A laser marker's head rises on a lift. This part is the lift's housing and carries the head above the base.

- Datum: the column's middle on the base plate; y rear, z up.
- Load, head raised: 45 N and 2.7 N·m forward.
- Inside: a 28 mm square motor, and blocks of 71.7 × 29.7 mm. The topmost block ends at z 283.
- Block threads, in both narrow sides (y, z): M3 at (0, 277.5), (-7.5, 255), (0, 137), (-7.5, 124.5); M4 at (±7.5, 109.5), (0, 101.5). At the rear: M4 at x ±18, z 8 and 35.
- Probe arm, 8 mm wide: passes the front at x -18 and folds 90° forward about y -2, z 39. At the front wall it sweeps from 24 mm below that axis to 3.3 mm above.
- Lead screw: greased from behind at z 195 through a 6 mm plug.
- Above the column, the lowered head's underside is at z 308; fingers need 25 mm.
- 1,000 a year.

The fixed blocks inside share one outline, so a tube of constant section suits: extruded 6063-T6, sawn to 283 mm, drilled and anodised. That length covers the top block and leaves exactly 25 mm below the lowered head.

The section is 76 × 34 mm with 2 mm walls. Its 72 × 30 mm inside takes the motor with 1 mm on each side front and rear, and the blocks with 0.3 mm of play. The usual extrusion tolerance, about ±0.45 mm on 72 mm, can use that up: a tube 71.55 mm wide inside doesn't take a 71.7 mm block. So the blocks must be milled to each delivery of tube, 0.3 mm under its smallest measured inside; the bore then needs no machining.

Strength is ample. At the probe's slot the section modulus is about 4,500 mm³, and 2,700 / 4,500 = 0.6 MPa. Over its whole length the tube tilts by 2,700 × 283 / (69,000 × 85,000) = 0.00013 rad.

Clearance holes in both narrow sides and the rear match the blocks' threads. The front slot, 9 × 30 mm, gives the arm 0.5 mm on each side and lets its heel swing through. A 6 mm hole at the rear takes the grease plug.

The part in build123d (millimetres):

```python
"""Column. Its foot is at z 0; the z values in the constants count from the ground, 55 lower."""

from build123d import *

UP = (0, 0, 1)
REAR = (0, 1, 0)
RIGHT = (1, 0, 0)
HIGH = (Align.CENTER, Align.CENTER, Align.MAX)
SIDES = (1, -1)
CLEAR = {1.6: 1.8, 2: 2.4, 2.5: 2.9, 3: 3.4, 4: 4.5, 5: 5.5}  # ISO 273 medium
SHELL_Z = 5
SHELL_H = 47
PLATE_REBATE = 2.5
PLATE_LIFT = 0.5
PLATE_Z = SHELL_Z + SHELL_H + PLATE_LIFT - PLATE_REBATE
PLATE_T = 5
TABLE = PLATE_Z + PLATE_T
COL_W = 76
COL_D = 34
COL_WALL = 2
COL_R = 3
COL_TOP = 338
ROD_Y = 7.5
TOP_SCREWS = [(0, 332.5), (-ROD_Y, 310)]  # y, z on each side wall
MID_SCREWS = [(0, 192), (-ROD_Y, 179.5)]
BRACKET_SCREWS = [(-ROD_Y, 164.5), (ROD_Y, 164.5), (0, 156.5)]
COL_FOOT_SCREWS = [(s * 18, z) for s in SIDES for z in (63, 90)]  # x, z on the rear wall
GREASE_Z = 250
PROBE_X = -18
PROBE_SLOT, PROBE_SLOT_Z = (9, 30, 1.6), 84  # wide enough for the arm's heel
GROMMET_HOLE = 6  # hole in the panel


def place(point, way=UP, across=None):
    """A place whose z points along way."""
    return Plane(origin=point, x_dir=across or (REAR if abs(way[0]) == 1 else RIGHT), z_dir=way).location


def drill(points, face, d, depth):
    """Holes at points on a face that looks along face."""
    with Locations(*[place(p, face) for p in points]):
        Cylinder(d / 2, depth, align=HIGH, mode=Mode.SUBTRACT)


def side_holes(spots, z0, half, d, depth, kind=drill):
    """The same holes in both narrow sides."""
    for s in SIDES:
        kind([(s * half, y, z - z0) for y, z in spots], (s, 0, 0), d, depth)


high = COL_TOP - TABLE
with BuildPart() as column:
    with BuildSketch():
        RectangleRounded(COL_W, COL_D, COL_R)
        RectangleRounded(COL_W - 2 * COL_WALL, COL_D - 2 * COL_WALL, COL_R - COL_WALL, mode=Mode.SUBTRACT)
    extrude(amount=high)
    side_holes(TOP_SCREWS + MID_SCREWS, TABLE, COL_W / 2, CLEAR[3], COL_WALL)
    side_holes(BRACKET_SCREWS, TABLE, COL_W / 2, CLEAR[4], COL_WALL)
    drill([(x, COL_D / 2, z - TABLE) for x, z in COL_FOOT_SCREWS], REAR, CLEAR[4], COL_WALL)
    drill([(0, COL_D / 2, GREASE_Z - TABLE)], REAR, GROMMET_HOLE, COL_WALL)
    with BuildSketch(Plane.XZ.offset(COL_D / 2)):
        with Locations((PROBE_X, PROBE_SLOT_Z - TABLE)):
            RectangleRounded(*PROBE_SLOT)
    extrude(amount=-COL_WALL, mode=Mode.SUBTRACT)

result = column.part
```
